This piece rides on a rail block and carries the measuring head of a laboratory robot, 60 a year. From the centre of the block's face (27 mm high, M3 on 20 x 20), with y up and z forward, a 6 mm belt lies with its back at y 25.26 from z 0 and is squeezed from above by a 36 x 13 plate with M3 screws at x ±14, z 9; the head's bracket bears at z 8 up to y -42, with M4 threads at x -4 and 8 and 3 mm dowels at x -11.5 and 15.5, all at y -47.5; a cable mast is screwed on z 8 by M3 at x 15, y ±3.5, and a 3 mm pin at (0, -23) must reach a home sensor 7 to 13 behind the block's face. Between y -34 and -32.8 it passes a slot from z -4 to 15.8, whose front panel goes on upward, and a jammed head pushes vertically with 60 N at z 64.

The head hangs below and ahead of the rail, so the carriage is a plate in bending with a ledge for the belt on top. It is milled from 6061 in the vise, turned over for the block's seat, and anodised black.

The plate is 38 wide and 8 thick. Behind it, below the block, 1.5 mm more metal stands as a shoulder. The block is screwed against that, which sets the head square to the rail. The jammed head gives 60 N x 60 mm = 3.6 N m; between and beside the lower counterbores 26 x 8 mm remain, which gives 3,600 / 277 = 13 MPa.

The plate reaches down to y -53, which gives the bracket a contact 11 mm high with its screws in the middle; they enter from behind. The ledge is 13 mm deep, as deep as the clamp plate, and takes its threads from above. Counterbores leave 5 mm under the block's screw heads. Pins for flag and bracket are pressed into through holes.

The part in FreeCAD (millimetres):

```python
"""X carriage."""

import math
import FreeCAD as App
import Part
from FreeCAD import Vector

PITCH = {2: 0.4, 2.5: 0.45, 3: 0.5, 4: 0.7, 5: 0.8, 6: 1, 8: 1.25, 10: 1.5, 12: 1}
CLEARANCE = {2: 2.4, 2.5: 2.9, 3: 3.4, 4: 4.5, 5: 5.5, 6: 6.6}
PIN_PRESS = 2.97
BLOCKS = {12: (13, 3, 27, 45.4, 32.4, 20, 20, 3, 3.5), 9: (10, 2, 20, 39.9, 29.9, 16, 15, 3, 3), 7: (8, 1.5, 17, 30.8, 21.8, 13, 12, 2, 2.5),
          "short 7": (8, 1.5, 17, 22.5, 13.5, 8, 12, 2, 2.5)}
DATUM = 1.5  # height of the shoulder against which the block is screwed
BELT_PITCH = 2
PULLEY_TEETH = 20
BELT_BACK = 0.376
PULLEY_R = PULLEY_TEETH * BELT_PITCH / (2 * math.pi)
CLAMP_L = 36
CLAMP_W = 13
CLAMP_PITCH = 28
CLAMP_SCREW = 9
BLOCK_GRIP, COUNTERBORE = {12: 5, 9: 5.5}, 6
BEAM_Z = 308
X_AT = -99
X_BELT = 32
X_FLAG = -23
CARRIAGE_W, CARRIAGE_T, CARRIAGE_DROP, LEDGE_H = 38, 8, 53, 11
MAST_SCREWS = [(15, -3.5), (15, 3.5)]
PROBE_X = -107
HEAD_Z = 290
BRACKET_SCREWS, BRACKET_PINS = [(4, -29.5), (16, -29.5)], [(-3.5, -29.5), (23.5, -29.5)]
UP = Vector(0, 0, 1)
AFT = Vector(0, 1, 0)


def on(z, points):
    """Places at the points (x, y) of the level z."""
    return [Vector(x, y, z) for x, y in points]


def grid(along, across, centre=(0, 0)):
    return [(centre[0] + sx * along / 2, centre[1] + sy * across / 2) for sx in (-1, 1) for sy in (-1, 1)]


def brick(x, y, z):
    return Part.makeBox(x[1] - x[0], y[1] - y[0], z[1] - z[0], Vector(x[0], y[0], z[0]))


def drill(shape, places, d, depth, normal=UP):
    return shape.cut([Part.makeCylinder(d / 2, depth, p, -normal) for p in places])


def tap_blind(shape, places, m, depth, normal=UP):
    """A thread of that depth, with its core hole three pitches deeper."""
    shape = drill(shape, places, m, depth, normal)
    return drill(shape, places, m - PITCH[m], depth + 3 * PITCH[m], normal)


def block_holes(size):
    return grid(*BLOCKS[size][5:7])


def belt_seat(belt):
    """Where the back of the belt's near run lies on the carriage."""
    return round(belt - PULLEY_R - BELT_BACK, 2)


def on_carriage(p):
    """From the head's (x, z) to the X carriage's (x, y)."""
    return PROBE_X + p[0] - X_AT, HEAD_Z + p[1] - BEAM_Z


def carriage_holes(shape, size, belt):
    """Counterbored holes for the rail block's screws, and threads for the belt clamp."""
    shape = drill(shape, on(CLAMP_W, block_holes(size)), CLEARANCE[3], CLAMP_W)
    shape = drill(shape, on(CLAMP_W, block_holes(size)), COUNTERBORE, CLAMP_W - BLOCK_GRIP[size])
    return tap_blind(shape, [Vector(s * CLAMP_PITCH / 2, belt_seat(belt), CLAMP_SCREW) for s in (-1, 1)], 3, 7, AFT)


top = belt_seat(X_BELT)
carriage = brick((-CARRIAGE_W / 2, CARRIAGE_W / 2), (-CARRIAGE_DROP, top), (-DATUM, CARRIAGE_T))
carriage = carriage.makeFillet(1, [e for e in carriage.Edges if e.BoundBox.ZLength > CARRIAGE_T])
carriage = carriage.cut(brick((-CARRIAGE_W, CARRIAGE_W), (-BLOCKS[12][2] / 2, top + 1), (-DATUM - 1, 0)))  # leaves the block's shoulder
carriage = carriage.fuse(brick((-CLAMP_L / 2, CLAMP_L / 2), (top - LEDGE_H, top), (0, CLAMP_W))).removeSplitter()
carriage = carriage_holes(carriage, 12, X_BELT)
carriage = drill(carriage, on(CARRIAGE_T, [on_carriage(p) for p in BRACKET_SCREWS]), CLEARANCE[4], CARRIAGE_T + DATUM)
carriage = drill(carriage, on(CARRIAGE_T, [*map(on_carriage, BRACKET_PINS), (0, X_FLAG)]), PIN_PRESS, CARRIAGE_T + DATUM)
carriage = drill(carriage, on(CARRIAGE_T, MAST_SCREWS), 3, CARRIAGE_T)

result = carriage
Part.show(result)
```
